An induction heater's coil is wound separately and then slid onto one leg of a brittle ferrite core. The part wanted here carries that winding and keeps it off the ferrite.

- Core leg: 21 × 19 mm, corner radius 4 mm; after firing it may be up to 2% oversize. The coil must slide on without force.
- Winding: ten turns of 2.1 mm insulated litz wire in a single layer, held at both ends.
- Room round the leg, centred on it: 29.5 × 27.7 mm, and 25.8 mm along it.
- The leg carries flux at about 37 kHz, so nothing that encircles it may conduct.
- The winding sees up to 170 V and is switched off at about 120 °C. The part must not feed a fire.
- Leg and coil are finally potted together in silicone.
- Each heater has two coils, which makes 4,000 pieces a year.

Ten turns side by side set the length. Where the helix starts and ends it takes eleven wire widths, 11 × 2.1 = 23.1 mm, and I leave 23.5 mm between the flanges. With two 1 mm flanges the former is 25.5 mm long and just fits the room.

The bore is 21.6 × 19.6 mm at its narrow end. That is 0.6 mm more than the nominal leg, while 2% on 21 mm is 0.42 mm, so even a large core slides in. The bore widens by 0.5 mm towards the other end to release the mould's core pin. This leaves a tube wall of 1.1 mm, falling to about 0.85 mm.

The flanges measure 29 × 27 mm. They stand 2.6 mm above the tube, 0.5 mm higher than the wire, and keep the end turns from slipping off. Their faces taper slightly so that the two mould halves part cleanly.

Glass-filled, flame-retardant nylon 6 insulates, forms no shorted turn round the leg, and keeps its shape at 120 °C in these thin walls.

The model, in build123d:

```python
"""Former."""

from build123d import *

COIL_LEG = (21, 19)
COIL_LEG_R = 4
FORMER_PLAY, FORMER_TUBE, FORMER_RIM, FORMER_WALL, FORMER_L = 0.3, 1.4, 4, 1, 25.5  # margins round the leg, flange, length


def leg_outline(margin=0, z=0):
    """The core's wound leg, grown by a margin."""
    with BuildSketch(Plane.XY.offset(z)) as outline:
        RectangleRounded(COIL_LEG[0] + 2 * margin, COIL_LEG[1] + 2 * margin, COIL_LEG_R + margin)
    return outline.sketch


flange = [(FORMER_TUBE, 0), (FORMER_RIM, 0.08), (FORMER_RIM, FORMER_WALL - 0.08), (FORMER_TUBE, FORMER_WALL)]
with BuildPart() as former:
    loft([leg_outline(margin, foot + z) for foot in (0, FORMER_L - FORMER_WALL) for margin, z in flange], ruled=True)
    extrude(leg_outline(FORMER_PLAY), FORMER_L, taper=-0.55, mode=Mode.SUBTRACT)

result = former.part
```
